Piece: the link between an exoskeleton's shank tube and its ankle block. Datum: the pitch pin's axis; x up, y to the rear, z sideways.

The tube's end is a 16 mm journal, 12 mm in bore, from x = 20 to 54. It turns ±30° about x in two bushes, 16 × 18 × 10 mm, on a thrust washer 18 mm across and 1 thick. A slot in the front of the journal at x = 36.5 takes the 5.5 mm dog of an M8 screw with an 11 mm head; screw and dog are 12 mm long under the head. This stops the twist and keeps the tube in.

Below, the ankle block with its bush flanges is 17.8 mm wide. It swings on an 8 mm pin, 32 long, with a locking flat at z = 12.5. Flats on the block must meet a face 13 mm above the pin at both ends of travel.

One leg presses with about 700 N, more in a hard step. Mud and rain. 200 a year.

Both joints must stay aligned under a walking load, so I mill the fork from one piece of 7075.

The ears are 7 mm thick with an 18 mm gap between them, which leaves the block 0.2 mm. Both eyes are reamed in line to 8.02 mm, so the pin slides in, and an M3 set screw in one ear bears on its flat. Under 700 N the pin presses on the ears with 700 / (8 × 14) = 6 MPa. The gap ends 13 mm above the pin, where the block's flats land.

The socket is bored 18 mm from the top down to x = 19, for washer and bushes, and 6 mm of metal stays between it and the gap. It is 25 mm outside, a 3.5 mm wall. In front it is built out to y = -16.5, with a flat 11 mm wide. The screw's head seats there, its M8 thread gets 7.5 mm of metal, and the dog reaches through the journal's wall.

The model, in FreeCAD:

```python
"""Ankle fork."""

import math
import FreeCAD as App
import Part
from FreeCAD import Vector

LEAD = 0.5  # lead-in on seats and spigots
PIN_SLIP = 0.02
SOCKET_OD = 25
SOCKET_BORE = 18
SOCKET_FLOOR = 19
SOCKET_TOP = 53
TWIST_SCREW = 36.5
TWIST_RIB = 16.5
TWIST_SEAT = 15
DOG_THREAD = (8, 1.25, 8)
ANKLE_W, ANKLE_GAP, ANKLE_FLOOR, ANKLE_EYE, ANKLE_PIN = 32, 18, 13, 11, 8


def polar(r, degrees):
    return r * math.cos(math.radians(degrees)), r * math.sin(math.radians(degrees))


def banded(circles):
    """The face that a band encloses which runs anticlockwise round (x, y, radius)."""
    ways = []
    for a, b in zip(circles, circles[1:] + circles[:1]):
        ways.append(math.degrees(math.atan2(b[1] - a[1], b[0] - a[0]) - math.acos((a[2] - b[2]) / math.dist(a[:2], b[:2]))))
    turns = [(ways[k - 1], (ways[k] - ways[k - 1]) % 360) for k in range(len(circles))]
    return closed([[Vector(x, y, 0) + Vector(*polar(r, start + f * turn), 0) for f in ((0, 0.5, 1) if r else (0,))] for (x, y, r), (start, turn) in zip(circles, turns)])


def closed(arcs):
    edges = []
    for arc, following in zip(arcs, arcs[1:] + arcs[:1]):
        if len(arc) == 3:
            edges.append(Part.Arc(*arc).toShape())
        if (arc[-1] - following[0]).Length > 1e-6:
            edges.append(Part.LineSegment(arc[-1], following[0]).toShape())
    return Part.Face(Part.Wire(edges))


def drilled(place, way, d, depth):
    """A hole's tool, down from a place on a face that looks along way."""
    return Part.makeCylinder(d / 2, depth, place, -way)


def seated(place, way, d, depth):
    """A bore's tool with a lead-in."""
    lead = Part.makeCone(d / 2 + LEAD, d / 2, LEAD, place, -way)
    return lead.fuse(drilled(place - way * LEAD, way, d, depth - LEAD))


def make_ankle_fork():
    """About the pitch pin: x up, y to the rear."""
    top, half = SOCKET_FLOOR + 2, SOCKET_OD / 2 + 0.5
    fork = banded([(0, 0, ANKLE_EYE), (top, -TWIST_RIB - 0.5, 0), (top, half, 0)]).extrude(Vector(0, 0, ANKLE_W))
    fork.translate(Vector(0, 0, -ANKLE_W / 2))
    fork = fork.cut(Part.makeBox(ANKLE_W + ANKLE_FLOOR, 2 * ANKLE_W, ANKLE_GAP, Vector(-ANKLE_W, -ANKLE_W, -ANKLE_GAP / 2)))

    seat = [(2 - TWIST_RIB, j * (TWIST_SEAT / 2 - 2), 2) for j in (1, -1)]
    socket = banded([(0, 0, SOCKET_OD / 2), *seat]).extrude(Vector(0, 0, SOCKET_TOP - top))  # thicker in front, and flat for the stop screw's head
    up = App.Rotation(Vector(0, 1, 0), Vector(0, 0, 1), Vector(1, 0, 0), "ZXY")
    socket.Placement = App.Placement(Vector(top, 0, 0), up)
    fork = fork.fuse(socket).removeSplitter()
    fork = fork.makeChamfer(1, [e for e in fork.Edges if e.CenterOfMass.x > SOCKET_TOP - 0.001])

    fork = fork.cut(seated(Vector(SOCKET_TOP, 0, 0), Vector(1, 0, 0), SOCKET_BORE, SOCKET_TOP - SOCKET_FLOOR))
    fork = fork.cut(drilled(Vector(TWIST_SCREW, -TWIST_RIB, 0), Vector(0, -1, 0), DOG_THREAD[0], TWIST_RIB))
    fork = fork.cut(drilled(Vector(0, ANKLE_EYE + 1, (ANKLE_W + ANKLE_GAP) / 4), Vector(0, 1, 0), 3, ANKLE_EYE + 1))
    for side in (1, -1):
        fork = fork.cut(seated(Vector(0, 0, side * ANKLE_W / 2), Vector(0, 0, side), ANKLE_PIN + PIN_SLIP, ANKLE_W / 2))
    return fork.removeSplitter()


result = make_ankle_fork()
Part.show(result)
```
